- A drone's landing leg and half of its skid, for the front right and rear left corners.
- Datum: where the leg's axis meets its flange. In the leg's plane, X points to the nearer end of the aircraft and Y down; Z points outboard.
- The leg rakes 17° toward +X. The skid's axis is at Y 867 and meets the other leg's skid end to end at X −190.
- Top socket: bore 32.1 mm, 105 long; M5 bolt 75 mm down the axis, along Z.
- Skid joint: plug of 27.3 mm inside the skid; M5 bolt at X −145, along Z.
- Crossbar clamp: M5 bolt 546 mm down the axis, square to it and 5.6° out of the leg's plane; its −X end tips toward −Z.
- A rubber foot covers the skid from X −105 to 75. Lamps sit on front legs at 340 and 712 mm.
- Loads: 500 N hanging from the clamp; about 1,050 N in a two-leg landing.
- 100 a year, used outdoors.

Leg and skid are one tube, so there is no joint at the knee, where a landing bends it hard. The tube is 6061, 31.75 mm outside with a 2.1 mm wall. That leaves 0.3 mm of play in the socket and 0.25 mm round the skid's plug, enough to assemble by hand.

The knee turns through 107°. In full temper the tube could crack there, so it is bent in the softer T4 temper over a mandrel and aged to T6 afterwards. The radius is 80 mm, 2.5 times the diameter. The bend starts 108 mm before the corner on each side, which leaves the skid straight under the whole foot.

Three 5.5 mm cross holes take the bolts, drilled after bending so that they keep their angle to the leg's plane. The clamp's hole is what gives the leg its hand. The skid ends 0.3 mm short of the middle, so the two halves never hold each other off the plug's bolts.

CAD program (build123d, mm):

```python
"""Leg B."""

from math import cos, radians, sin, tan
from build123d import *

AXIS_HEIGHT = 890
CLEAR = {3: 3.4, 4: 4.5, 5: 5.5, 6: 6.6, 8: 9}  # ISO 273 clearance holes
SLAB = 9.53
NODE_H = 76
LEG_D, LEG_WALL, LEG_BEND = 31.75, 2.1, 80
LEG_TOP = (177, 190, -NODE_H / 2 - SLAB)
LEG_LEAN, LEG_RAKE, LEG_START, LEG_BOLT_AT = 18.5, 17, 12, 75
SKID_BOLT_AT = 45
FOOT_D = 41
LEG_DROP = (AXIS_HEIGHT + LEG_TOP[2] - FOOT_D / 2) / cos(radians(LEG_LEAN))
CROSS_Z = -543
UP = (0, 0, 1)
DOWN = (0, 0, -1)
CUT, ON_BASE = Mode.SUBTRACT, (Align.CENTER, Align.CENTER, Align.MIN)


def rounds(d, length, points, way=UP, mode=Mode.ADD):
    with Locations(*[Plane(point, z_dir=way) for point in points]):
        Cylinder(d / 2, length, align=ON_BASE, mode=mode)


def holes(d, depth, points, way=DOWN):
    rounds(d, depth, points, way, CUT)


LEG_WAY = Vector(sin(radians(LEG_RAKE)), cos(radians(LEG_RAKE)), 0)
KNEE = Vector(LEG_DROP * tan(radians(LEG_RAKE)), LEG_DROP, 0)
SKID_MIDDLE = Vector(-LEG_TOP[1], LEG_DROP, 0)
SKID_END = SKID_MIDDLE + Vector(0.3, 0, 0)


def leg_plane(x, y):
    down = Vector(x * sin(radians(LEG_LEAN)), 0, -cos(radians(LEG_LEAN)))
    return Plane((x * LEG_TOP[0], y * LEG_TOP[1], LEG_TOP[2]), x_dir=(0, y, 0), z_dir=Vector(0, y, 0).cross(down))


def leg_axis(x, y):
    return leg_plane(x, y).from_local_coords(LEG_WAY) - leg_plane(x, y).origin


TEE_AT = (CROSS_Z - LEG_TOP[2]) / leg_axis(1, 1).Z
CROSS_X, CROSS_Y, _ = leg_plane(1, 1).from_local_coords(LEG_WAY * TEE_AT)


def tee_plane(x, y):
    return Plane((x * CROSS_X, y * CROSS_Y, CROSS_Z), x_dir=(-x, 0, 0), z_dir=Vector(x, 0, 0).cross(leg_axis(x, y)))


x = 1
y = -1

across = leg_plane(x, y).to_local_coords(leg_plane(x, y).origin + tee_plane(x, y).z_dir)
with BuildPart() as leg:
    with BuildLine() as path:
        FilletPolyline(LEG_WAY * LEG_START, KNEE, SKID_END, radius=LEG_BEND)
    with BuildSketch(Plane(LEG_WAY * LEG_START, z_dir=LEG_WAY)):
        Circle(LEG_D / 2)
        Circle(LEG_D / 2 - LEG_WALL, mode=CUT)
    sweep(path=path.line)
    holes(CLEAR[5], 40, [point + Vector(0, 0, 20) for point in (LEG_WAY * LEG_BOLT_AT, SKID_MIDDLE + Vector(SKID_BOLT_AT, 0, 0))])
    holes(CLEAR[5], 40, [LEG_WAY * TEE_AT - across * 20], across)  # the payload hangs on this bolt

result = leg.part
```
